A lidar hangs under the crossbar of a robot's sensor arch. It needs a mounting face that won't shift its aim.

From the lidar's vertical axis, looking down:
1. The crossbar is a 50.8 mm square mild steel tube with 6 mm corner radii. Its centre line lies 25 behind the axis.
2. The lidar's body is 65 x 65. Two M4 x 8 screws go up through its 4 mm flange, at ±39 sideways and 20 forward.
3. Its cable enters the tube from below, 150 to the right, through a 14 mm hole that must stay open.
4. The unit weighs 265 g. Take shocks of 10 g.
5. The arch is painted as a whole and stands in the rain.
6. 150 a year.

The lidar's screws lie 19.6 mm in front of the tube, so they can't go into the tube itself. A flat plate welded under the crossbar brings the threads out to them. It is laser-cut from S235, like the tube, so it welds and paints along with it.

Strength isn't the question: 10 g on 265 g is 26 N. The thread sets the thickness. The M4 x 8 screws pass 4 mm of flange, and 4 mm of plate gives them almost six turns and ends flush with their tips. Being clear of the tube, the holes are tapped right through. They are tapped after welding, so heat can't distort them.

The plate is 150 x 78 mm with 8 mm corners. It overlaps the tube by 44 mm for the welds and covers the lidar's body from above on all sides. Its right-hand end stops at 75 mm, well short of the cable's hole.

The part in FreeCAD (millimetres):

```python
"""Lidar plate."""

import FreeCAD as App
import Part
from FreeCAD import Vector


def both(spots):
    """The spots and their mirror images across the first coordinate."""
    return [(side * a, b) for a, b in spots for side in (1, -1)]


PLATE = 4
LIDAR_V = 25
LIDAR_SCREWS = both([(39, 20)])


def holes(shape, d, spots, z):
    rods = [Part.makeCylinder(d / 2, z[1] - z[0], Vector(a, b, z[0])) for a, b in spots]
    return shape.cut(rods)


def oblong(w, h, radius, centre, z):
    """A plate with rounded corners, between two heights."""
    box = Part.makeBox(w, h, z[1] - z[0], Vector(centre[0] - w / 2, centre[1] - h / 2, z[0]))
    corners = [e for e in box.Edges if e.BoundBox.ZLength > (z[1] - z[0]) / 2]
    return box.makeFillet(radius, corners)


plate = oblong(150, 78, 8, (0, 20 - LIDAR_V), (0, PLATE))
result = holes(plate, 4, LIDAR_SCREWS, (-1, PLATE + 1))

Part.show(result)
```
